A rectifier module has to show its type, ratings and batch code from the front once cables cover its top. The print block needs 35 x 15 mm. It goes on the black plastic front wall, which is 72 mm wide and flat for 23 mm up from its lower edge; above that, grooves cut into it. The wall leans back by 1 degree.

The module sits in a dry cabinet and its case can reach 100 °C. Nothing rubs on the marking after installation, but it must stay legible and attached for the life of the drive. We build 50,000 modules a year.

White polyester film with its own adhesive gives dark print good contrast on a black wall and stands the temperature. It also lets ratings and batch codes change without touching the moulding tool, which engraved text would not.

The label is 40.5 x 17.5 mm. That leaves more than 1 mm round the print block and fits the flat part of the wall below the grooves. At 0.1 mm thick it adds nothing that matters to the module's depth. The corners have a 2 mm radius, because a sharp corner is where a label starts to peel. A steel-rule die cuts this simple outline cheaply at 50,000 a year.

The part in CadQuery (millimetres):

```python
"""Label."""

import cadquery as cq

label_l = 40.5
label_h = 17.5
label_t = 0.1
label_r = 2

result = (
    cq.Workplane("XY")
    .rect(label_l, label_h)
    .extrude(label_t)
    .edges("|Z")
    .fillet(label_r)
)
```
